A servo motor's pinion drives this wheel, the fastest in the train after the pinion itself: 2,970 rpm, with 32 mN m at stall.

The motor pinion has 9 teeth, module 0.3, 20 degrees, shift +0.35, and sits at 8.85 centres. The ratio is 50:9. The wheel is fixed to a steel pinion with a toothed stub: 11 teeth, module 0.3, shift +0.4, turned down to 3.6 mm and 1.0 mm long.

With the shoulder above the stub as height zero, the motor pinion spans -1.55 to 0.25. A bush's face lies at -1.05 and another wheel's underside at 0.45. Nothing may pass radius 7.85. It runs greased. 20,000 a year, and it should be cheap to cut.

The load is tiny. The motor's 6.5 mN m at a 1.35 mm radius is 4.8 N, which puts about 45 MPa in the roots of a 0.9 mm wide tooth. Brass carries that easily and cuts faster than steel, with no hardening, so the wheel is a C360 disc parted from bar, broached and hobbed.

Fifty teeth with a shift of -0.35 balance the motor pinion's +0.35 and keep the centres at 8.85. The tip radius is 7.70 mm, inside the 7.85 allowed.

The hole is broached to the stub's tooth form, 0.03 mm tight across the tips. The brass yields to the harder steel and fills in round it, so the joint is keyed as well as pressed. A thickness of 0.9 mm leaves 0.1 of the stub standing out below, and that small end runs on the bush instead of the wheel's face.

CAD program (build123d, mm):

```python
"""First wheel. Its lower face lies on z = 0; the pinion's shoulder, height zero in the brief, meets the upper face at z = 0.9."""

import math
from build123d import *

MESH_1 = (0.3, 9, 50, 0.35, -0.35, 0.02)
MESH_2 = (0.3, 11, 53, 0.4, -0.4, 0.02)
PRESSURE_ANGLE = 20


def pinion_of(mesh):
    return mesh[0], mesh[1], mesh[3], mesh[5]


def wheel_of(mesh):
    return mesh[0], mesh[2], mesh[4], mesh[5]


def tip_d(gear):
    module, teeth, shift, _ = gear
    return module * (teeth + 2 + 2 * shift)


def root_d(gear):
    module, teeth, shift, _ = gear
    return module * (teeth - 2.5 + 2 * shift)


WHEEL_1_T = 0.9
STUB_1_D = 3.6
SOFT_WHEEL_FIT = (0.03, 0.01)


def polar(radius, angle):
    return radius * math.cos(angle), radius * math.sin(angle)


def half_tooth(gear, radius):
    """Half the angle that an involute tooth spans at a radius."""
    module, teeth, shift, backlash = gear
    pressure = math.radians(PRESSURE_ANGLE)
    base = module * teeth / 2 * math.cos(pressure)
    thickness = module * (math.pi / 2 + 2 * shift * math.tan(pressure)) - backlash
    local = math.acos(min(base / radius, 1))
    return thickness / (module * teeth) + math.tan(pressure) - pressure - math.tan(local) + local


def gear_outline(gear):
    """Involute teeth, the first on +X."""
    module, teeth, *_ = gear
    root, tip, pitch = root_d(gear) / 2, tip_d(gear) / 2, 2 * math.pi / teeth
    start = max(root, module * teeth / 2 * math.cos(math.radians(PRESSURE_ANGLE)))
    start = start if start - root > module / 10 else root
    radii = [start + (tip - start) * (k / 4) ** 1.5 for k in range(5)]
    with BuildSketch() as outline:
        with BuildLine():
            for k in range(teeth):
                at, foot = k * pitch, half_tooth(gear, start)
                rising, falling = ([polar(r, at + side * half_tooth(gear, r)) for r in radii] for side in (-1, 1))
                if start > root:
                    Line(polar(root, at - foot), rising[0])
                    Line(falling[0], polar(root, at + foot))
                Spline(*rising)
                ThreePointArc(rising[-1], polar(tip, at), falling[-1])
                Spline(*falling)
                ThreePointArc(polar(root, at + foot), polar(root, at + pitch / 2), polar(root, at + pitch - foot))
        make_face()
    return outline.sketch


def socket_points(pinion, stub_d, fit=SOFT_WHEEL_FIT):
    """Corners of the toothed hole that grips a pinion's turned-down teeth."""
    module, teeth, *_ = pinion
    tip_press, flank_press = fit
    root, inner, outer = root_d(pinion) / 2 + 0.1 * module, root_d(pinion) / 2 + 0.45 * module, (stub_d - tip_press) / 2
    gap = math.pi / teeth - 0.3 * module / root
    foot, head = (half_tooth(pinion, r) - flank_press / r for r in (inner, outer))
    corners = [(root, -gap), (inner, -foot), (outer, -head), (outer, 0), (outer, head), (inner, foot), (root, gap)]
    return [polar(r, 2 * math.pi * k / teeth + a) for k in range(teeth) for r, a in corners]


gear = wheel_of(MESH_1)
thickness = WHEEL_1_T
pinion = pinion_of(MESH_2)
stub_d = STUB_1_D
fit = SOFT_WHEEL_FIT

with BuildPart() as wheel:
    extrude(gear_outline(gear), amount=thickness)
    with BuildSketch():
        Polygon(*socket_points(pinion, stub_d, fit), align=None)
    extrude(amount=thickness, mode=Mode.SUBTRACT)

result = wheel.part
```
